We need the rod that joins an air piston to the hub of a gripper linkage. Measure from the piston end.

The piston has a 10 H7 seat, 6 deep, with an O-ring in it, and is held by an M5 screw that enters the rod by 10.5 mm. The hub has a 9 H8 seat, 2 deep, whose floor lies at 51.5 mm; its M5 screw enters by 10 mm. Between them the rod runs in a 10 mm PTFE-lined bush and a nitrile U-cup whose free lip is 9.6 mm across. With the rod drawn in, the bush's outer end lies at 38.5 mm.

At assembly the hub end goes through the U-cup first. The rod must be held against turning while the hub screw is tightened to 3 N m.

Loads are 482 N push and 435 N pull, with up to 20 N m of bending at the bush. The stroke is 15 mm. Build rate: 100 a year.

Bush and seal want a hard, smooth 10 mm surface, and piston-rod bar is sold that way: ground to f7 and hard-chromed. I leave that skin alone and machine only the ends of a 51.5 mm length. Bending of 20 N m on a solid 10 mm section (98 mm³) gives about 204 MPa, which is modest for this steel.

The hub end is turned down to a neck of 8.97 mm, 9 long, behind a 2 mm ramp. The neck centres the hub. It is also smaller than the seal's free lip, so the spanner flats, 8 mm across and milled on the neck, pass the seal without touching it. Full diameter lasts to 40.5 mm, so the bush always runs on chrome, even with the rod drawn in.

The piston end has a long, shallow lead-in, 0.5 by 1.5 mm, that eases it through the O-ring. Both ends are tapped M5, 12 mm deep, for the two screws.

CAD program (OpenSCAD, mm):

```openscad
// Piston rod. z = 0 is the piston's end. A ramp leads down to the neck, which has the
// spanner flats and centres the hub; both ends are tapped M5.

$fn = 96;
eps = 0.01;

BREAK = 0.3;
SEAL_LEAD = [0.5, 1.5];

// tapped holes
M5_D = 5;
M5_CORE = 4.2;
M5_DEPTH = 12;
M5_RUN_OUT = 3;

// piston-rod bar, sold ground to f7 and hard-chromed
ROD_D = 10;
ROD_L = 51.5;
ROD_PLAY = 0.02;

// the flats lie on a neck that passes the rod seal untouched
NECK_D = 9;
NECK_L = 9;
NECK_PLAY = 0.03;
NECK_RAMP = 2;

FLATS_AF = 8;
FLATS_H = 6;
FLATS_BELOW = 2.5;

r = (ROD_D - ROD_PLAY) / 2;
neck = (NECK_D - NECK_PLAY) / 2;

// A tapped hole that opens at z = 0 and runs up.
module tapped_hole() {
    translate([0, 0, -eps]) {
        cylinder(d = M5_CORE, h = M5_DEPTH + M5_RUN_OUT + eps);
        cylinder(d = M5_D, h = M5_DEPTH + eps);
    }
}

module rod() {
    difference() {
        rotate_extrude()
            polygon([
                [0, 0],
                [r - SEAL_LEAD[0], 0],
                [r, SEAL_LEAD[1]],
                [r, ROD_L - NECK_L - NECK_RAMP],
                [neck, ROD_L - NECK_L],
                [neck, ROD_L - BREAK],
                [neck - BREAK, ROD_L],
                [0, ROD_L]
            ]);

        tapped_hole();
        translate([0, 0, ROD_L])
            mirror([0, 0, 1])
                tapped_hole();

        for (a = [0, 180])
            rotate([0, 0, a])
                translate([FLATS_AF / 2, -ROD_D / 2, ROD_L - FLATS_BELOW - FLATS_H])
                    cube([ROD_D, ROD_D, FLATS_H]);
    }
}

rod();
```
